In a feed nip, a rubber-covered roller turns on a fixed 15 mm axle, and something must hold the bearing's inner ring at a set distance from a steel link further out on the same axle. The ring's outer face is the datum: the link's face lies 27.7 mm from it, and the ring measures 20.4 mm across, with the bearing's seal just outside. An M6 screw in the axle's end clamps link, spacer and ring together with about 9 kN. The spacer does not turn. Each machine has four such places, so 240 are needed a year.

A plain tube does this. It is turned and bored from 6061-T6 bar, 27.7 mm long, because its length sets the link's place and both ends must be square.

The outside is 20 mm: just under the inner ring's 20.4 mm, so the sleeve presses on the ring and never rubs the seal. The 15.1 mm bore slides over the axle with 0.1 mm to spare.

Both outer edges have a 0.5 mm chamfer, which leaves about 104 mm² of end face. Under 9 kN that is 86 MPa, around a third of what the alloy stands before it yields, so the clamped stack does not settle.

The part in CadQuery (millimetres):

```python
"""Axle sleeve."""

import cadquery as cq

STRAP_T = 4.76
NIP_IN = 133
PRESS_L = 200
NIP_PLAY = 0.5  # gap between the link and the nip's side plate, so that roller, axle and links can float endways
LINK_Y = NIP_IN - NIP_PLAY - STRAP_T


def shaft(diameter, length, bore, edge=0.5):
    """A turned piece with a through bore, with both ends chamfered."""
    return (
        cq.Workplane("XY")
        .circle(diameter / 2)
        .extrude(length)
        .edges("%CIRCLE")
        .chamfer(edge)
        .faces(">Z")
        .workplane(origin=(0, 0, 0))
        .hole(bore)
    )


result = shaft(20, LINK_Y - PRESS_L / 2, bore=15.1)
```
